Three push-buttons on a robotic mower's control panel need soft keys that also keep rain and hose water out. They show through 10 × 10 mm holes, 15 mm apart in a row, in a lens 2.2 mm thick; its underside is the datum, and the part is bonded there. Under each hole's middle a switch has its top 5.4 mm below the datum and a stroke of 0.25 mm. Seen from the row's centre line there is room for 9.8 mm to one side and 13 mm to the other, and for 27.8 mm each way from the middle key; a finger presses with a few newtons, and 100,000 panels are built a year.

One mat with three keys closes all the holes at once, and a soft TPE of about 50 Shore A lets the mat itself be the spring. It is moulded in one piece, 19 × 49 mm and 1.6 mm thick, with a margin 2.5 mm wide all round for the bond that keeps water out.

Each key is 9.2 mm square at its foot and narrows upward, so it has at least 0.4 mm a side in its hole, and it stands 1 mm above the lens. It hangs in a web 0.6 mm thick and 2.4 mm wide. A 5 mm stud under the key ends 0.2 mm above the switch, so nothing is pressed at rest; the key closes the switch after 0.45 mm. The force, estimated at 3 N, is to be tested.

The part in build123d (millimetres):

```python
"""Keypad. Soft TPE, 50 Shore A: a key closes its switch after 0.45, with about 3 N.

z runs up from the ground under the mower: the datum, the lens's underside, is at LENS_Z. The row of keys runs along y, at BUTTON_X.
"""

import math
from build123d import *

DRAFT = 0.7
TOP_Z = 230
LENS_Z = 248
BUTTON_X = -4
BUTTON_YS = (59, 74, 89)
BUTTON, MAT_T, WEB_T, WEB_WIDE = 9.2, 1.6, 0.6, 2.4  # each key hangs in a thin web of the mat
BOARD_T, STANDOFF = 1.6, 6
PANEL_AT = (-24, 73.5, TOP_Z + STANDOFF)
SWITCH_HIGH, KEYPAD_GAP = 5, 0.2  # tactile switches 6 x 6, with a stroke of 0.25


def slope(degrees=DRAFT):
    return math.tan(math.radians(degrees))


def post(at, z0, z1, d, draft=DRAFT):
    """A round pin, d across at z0, that narrows toward z1; a negative draft widens it."""
    way = Plane((at[0], at[1], z0), x_dir=(1, 0, 0), z_dir=(0, 0, z1 - z0))
    high = abs(z1 - z0)
    return Solid.make_cone(d / 2, d / 2 - high * slope(draft), high, way) if draft else Solid.make_cylinder(d / 2, high, way)


def legs(corners):
    """The directions in which an outline reaches and leaves each of its corners."""
    ways = [(Vector(b[:2]) - Vector(a[:2])).normalized() for a, b in zip(corners, [*corners[1:], corners[0]])]
    return [(ways[k - 1], ways[k]) for k in range(len(ways))]


def grown(corners, grow):
    """Corners (x, y, radius), moved outward by grow."""
    hand = math.copysign(1, sum(Vector(corners[k - 1][:2]).cross(Vector(c[:2])).Z for k, c in enumerate(corners)))
    moved = []
    for corner, (a, b) in zip(corners, legs(corners)):
        tip = Vector(corner[:2]) + Vector(a.Y + b.Y, -a.X - b.X) * (hand * grow / (1 + a.dot(b)))
        moved.append((tip.X, tip.Y, max(corner[2] + grow * math.copysign(1, a.cross(b).Z * hand), 0.4) if len(corner) > 2 and corner[2] else 0))
    return moved


def outline(corners, grow=0.0, z=0.0):
    """A wire through corners (x, y, radius), moved outward by grow."""
    bends, count = [], len(corners)
    for (x, y, r), (a, b) in zip(grown(corners, grow), legs(corners)):
        tip, half = Vector(x, y, z), math.radians(a.get_angle(b)) / 2
        bends.append((tip - a * (r * math.tan(half)), tip + (b - a).normalized() * (r / math.cos(half) - r), tip + b * (r * math.tan(half)), r))
    edges = []
    for k, (start, middle, end, r) in enumerate(bends):
        if r:
            edges.append(Edge.make_three_point_arc(start, middle, end))
        following = bends[(k + 1) % count][0]
        assert (following - end).dot(legs(corners)[k][1]) > 0, f"the radii at {corners[k]} overlap"
        edges.append(Edge.make_line(end, following))
    return Wire(edges)


def oblong(x0, x1, y0, y1, r=0):
    return [(x0, y0, r), (x1, y0, r), (x1, y1, r), (x0, y1, r)]


def pad(corners, z0, z1, grow=0.0, draft=DRAFT):
    """An outline at z0, drawn to z1 with draft; a negative draft widens it."""
    return Solid.make_loft([outline(corners, grow, z0), outline(corners, grow - abs(z1 - z0) * slope(draft), z1)], ruled=True)


def centred(at, size, r=0):
    return oblong(at[0] - size[0] / 2, at[0] + size[0] / 2, at[1] - size[1] / 2, at[1] + size[1] / 2, r)


under, tip, edge = LENS_Z - MAT_T, PANEL_AT[2] + BOARD_T + SWITCH_HIGH + KEYPAD_GAP, BUTTON / 2 + WEB_WIDE + 2.5
with BuildPart() as keypad:
    add(pad(oblong(BUTTON_X - edge, BUTTON_X + edge, BUTTON_YS[0] - edge, BUTTON_YS[-1] + edge, 3), under, LENS_Z, draft=0))
    for y in BUTTON_YS:
        key = centred((BUTTON_X, y), (BUTTON, BUTTON), 2.2)
        add(pad(key, under + WEB_T, LENS_Z, WEB_WIDE, 0), mode=Mode.SUBTRACT)
        add([pad(key, under + WEB_T, LENS_Z + 3.2, draft=2), post((BUTTON_X, y), under, tip, 5, 3)])

result = keypad.part
```
